A vertical chuck spindle is driven by a 15 mm wide 5M timing belt from a 24-tooth motor pulley, and has to turn three times slower than the motor. Measure downward from the lower face of the spindle's lower bearing, whose inner ring is 50 x 59.6 mm and whose housing ends 2 mm below that face. The shaft is 45 mm with a key 14 x 9 x 32 mm centred at 21 mm. Below it an M40 lock nut, 58 mm across and 11 mm high, seats at 45 mm and clamps everything up against the inner ring with about 5 kN. The belt's middle runs at 47 mm. It must come off downward; the motor pulley's flange keeps it from dropping. The spindle is let down through a 120 mm bore in its table with the pulley already on it. Torque is 7 N m, 20 N m at peak, at up to 600 rpm, in a dry space. Ninety are needed a year.

Three times 24 gives 72 teeth and an outside diameter of 113.5 mm. At the peak torque the belt pulls 20 / 0.0573 = 350 N, which aluminium carries easily. I turn it from 6061-T6, groove it, broach the keyway and hard anodise it against belt wear.

The toothed face is 18 mm for the 15 mm belt. Only the upper side has a flange, 119 mm across, so the belt slips off downward.

The hub doubles as the clamping sleeve. Its end is reduced to 58 mm, so it presses on the bearing's inner ring alone, and the 70 mm part stops 1 mm short of the housing. At the other end a 90 mm recess, 11 mm deep, takes the lock nut inside the toothed face and leaves room for its spanner. Over the keyway the hub keeps 35 - 26.3 = 8.7 mm, and 2.7 mm at the reduced end, where no key bears.

The part in build123d (millimetres):

```python
"""Chuck pulley. z points up from the belt's middle, so the bearing's lower face is at z = 47; CHUCK_BEARINGS, BELT_Z and CHUCK_NUT_Z are heights from the chuck's top."""

import math
from build123d import *

SHARP = (0, 0)
EDGE = (0.5, 0.5)
CHUCK_BEARINGS = (-94, -190)
PULLEY_KEY = (14, 26.3)
BELT_PITCH = 5
BELT_Z = -237
CHUCK_TEETH = 72
PULLEY_FACE = 18
GROOVE_W = 3.2
GROOVE_DEPTH = 2.2
CHUCK_NUT_Z = -235


def pulley_d(teeth):
    """Outside diameter of a 5M pulley."""
    return teeth * BELT_PITCH / math.pi - 1.14


CUT = Mode.SUBTRACT


def block(x0, x1, y0, y1, z0, z1, mode=Mode.ADD):
    with Locations(((x0 + x1) / 2, (y0 + y1) / 2, (z0 + z1) / 2)):
        Box(abs(x1 - x0), abs(y1 - y0), abs(z1 - z0), mode=mode)


def turned(*profile, mode=Mode.ADD):
    """Revolves a closed profile of (diameter, z) about z."""
    with BuildSketch(Plane.XZ) as section:
        Polygon(*[(d / 2, z) for d, z in profile], align=None)
    revolve(section.sketch, Axis.Z, mode=mode)


def contour(start, *steps, bore=False):
    """A turned outside or bore as (diameter, z), rising from z = start by steps of (diameter, z at its end, corner); a step's outer corners are broken."""
    points, out = [], -1 if bore else 1
    for k, (d, end, *corner) in enumerate(steps):
        for neighbour, z, way in ((k - 1, start, 1), (k + 1, end, -1)):
            across, along = corner[0] if corner else EDGE
            drop = out * (d - steps[neighbour][0]) / 2 if 0 <= neighbour < len(steps) else d
            across = drop if across and drop < across + 0.5 else across
            points += [(d - 2 * out * across, z), (d, z + way * along)][::way] if across > 0 else [(d, z)]
        start = end
    return [p for k, p in enumerate(points) if k == 0 or math.dist(p, points[k - 1]) > 1e-6]


def lathed(outside, bore=(), mode=Mode.ADD):
    """Revolves what lies between an outside contour and a bore, or the axis."""
    turned(*outside, *(bore[::-1] or [(0, outside[-1][1]), (0, outside[0][1])]), mode=mode)


def keyway(width, reach, z0, z1):
    block(0, reach, -width / 2, width / 2, z0, z1, CUT)


PULLEY_BORE = 45


def belt_grooves(teeth):
    with BuildSketch(Plane.XY.offset(-PULLEY_FACE / 2)) as grooves:  # ISO 13050 H5M
        with PolarLocations(pulley_d(teeth) / 2, teeth):
            SlotOverall(2 * GROOVE_DEPTH, GROOVE_W)
    extrude(grooves.sketch, PULLEY_FACE, dir=(0, 0, 1), mode=CUT)


PULLEY_TOP = CHUCK_BEARINGS[1] - BELT_Z
CHUCK_PULLEY_OUTSIDE = contour(-PULLEY_FACE / 2, (pulley_d(CHUCK_TEETH), PULLEY_FACE / 2, SHARP), (119, PULLEY_FACE / 2 + 4), (70, PULLEY_TOP - 3), (58, PULLEY_TOP))
CHUCK_PULLEY_BORE = contour(-PULLEY_FACE / 2, (90, CHUCK_NUT_Z - BELT_Z), (PULLEY_BORE, PULLEY_TOP), bore=True)

with BuildPart() as pulley:  # the lock nut clamps its hub, both inner rings and their spacer against the shaft's shoulder
    lathed(CHUCK_PULLEY_OUTSIDE, CHUCK_PULLEY_BORE)
    belt_grooves(CHUCK_TEETH)
    keyway(*PULLEY_KEY, 0, PULLEY_TOP)

result = pulley.part
```
